160 wheels a year for a magnetic crawler that weighs its every part.

Put zero on the hub's mounting face, plus outward. The hub has a 34 mm flange, a 16 mm pilot standing 2 mm proud, four M4 threads on a 26 mm circle, and a 3 mm drive pin 3 mm proud at radius 13, midway between two of the threads. Behind it, a fixed bearing housing 33 mm in diameter comes up to -9.5; screw heads on the body come up to -26.5. Nothing may go beyond +46.

The wheel carries a bonded rubber tread with a 62 mm bore, which lies from -17 to +29 and must not creep sideways. Its root diameter is 67 mm, and the wheel must stay clear of the ground when the ribs have worn down to it.

Load on the tread: 400 N over a weld, about 950 N in a snatch, with 5.4 N m of torque. It must come off from outside without opening the body.

The tread reaches back over the fixed housing, so the wheel is a cup with its web inside. I turn it from 6061-T6 bar; the tread's seat, the pilot bore and the web's inner face are cut in one chucking, so it runs true on the hub.

The web is 4 mm thick. Its middle lies at +2 and the tread's at +6, so a radial load has only a 4 mm lever on it: 950 × 4 = 3.8 N m in a snatch. The cup is 51 mm inside, which clears the housing by 9 mm all round and leaves a 5.5 mm shell under the tread.

Rims 65 mm in diameter stand 1.5 mm above the tread's seat on both sides and stop it creeping. They still clear the ground by 1 mm when the ribs are gone.

The pilot centres the wheel, the pin finds a 3.1 mm hole, and four M4 screws go in from the open outer side. Overall width is 50 mm.

CAD program (build123d, mm):

```python
"""Wheel. z = 0 is its inner end and z runs outward; the hub's mounting face, the brief's zero, lies at z = 19.5."""

import math
from build123d import *

CLEARANCE = {3: 3.4, 4: 4.5}
LEAD_IN = 0.4
BODY_W = 180
TREAD_W = 46
WHEEL_Y, WHEEL_W, RIM_D, INNER_RIM_W, CUP_D = 104, 50, 65, 2.5, 51
TREAD_SEAT_D = 62
WEB_T, CUP_R = 4, 1
WHEEL_PCD, WHEEL_SCREW_ANGLE, WHEEL_PILOT_D, DRIVE_PIN_HOLE = 26, 45, 16, 3.1
BEARING_W = 7
SPACER_L = 12
SPIGOT_L = 4
HOUSING_LIP = 2
V_RING_W = 4.5
HUB_T = 5
HOUSING_Y = BODY_W / 2 - SPIGOT_L
BEARING_STACK = 2 * BEARING_W + SPACER_L
HOUSING_L = BEARING_STACK + HOUSING_LIP
FLANGE_AT = HOUSING_L + V_RING_W  # along the hub, from the inner bearing's inner face
WEB_AT = HOUSING_Y + FLANGE_AT + HUB_T - WHEEL_Y  # along the wheel, from its inner face


def circle(diameter, start=0):
    """Four places on a bolt circle."""
    angles = [math.radians(start + 90 * k) for k in range(4)]
    return [(diameter / 2 * math.cos(a), diameter / 2 * math.sin(a)) for a in angles]


def section(points):
    """Half the section of a round piece, as (radius, z) points."""
    with BuildSketch(Plane.XZ) as half:
        with BuildLine():
            Polyline(*points, close=True)
        make_face()
    return half.sketch


DRIVE_PIN = (-WHEEL_PCD / 2, 0)

rim, bed, cup, pilot = RIM_D / 2, TREAD_SEAT_D / 2, CUP_D / 2, WHEEL_PILOT_D / 2
with BuildPart() as wheel:
    revolve(section([(pilot + LEAD_IN, WEB_AT), (cup, WEB_AT), (cup, LEAD_IN), (cup + LEAD_IN, 0), (rim - LEAD_IN, 0), (rim, LEAD_IN),
                     (rim, INNER_RIM_W), (bed, INNER_RIM_W), (bed, INNER_RIM_W + TREAD_W), (rim, INNER_RIM_W + TREAD_W),
                     (rim, WHEEL_W - LEAD_IN), (rim - LEAD_IN, WHEEL_W), (cup + LEAD_IN, WHEEL_W), (cup, WHEEL_W - LEAD_IN),
                     (cup, WEB_AT + WEB_T), (pilot, WEB_AT + WEB_T), (pilot, WEB_AT + LEAD_IN)]), Axis.Z)
    fillet([e for e in wheel.edges().filter_by(GeomType.CIRCLE) if abs(e.radius - cup) < 0.01 and abs(e.center().Z - WEB_AT) < 2 * WEB_T], CUP_R)
    with Locations(*circle(WHEEL_PCD, WHEEL_SCREW_ANGLE)):
        Hole(CLEARANCE[4] / 2)
    with Locations(DRIVE_PIN):
        Hole(DRIVE_PIN_HOLE / 2)

result = wheel.part
```
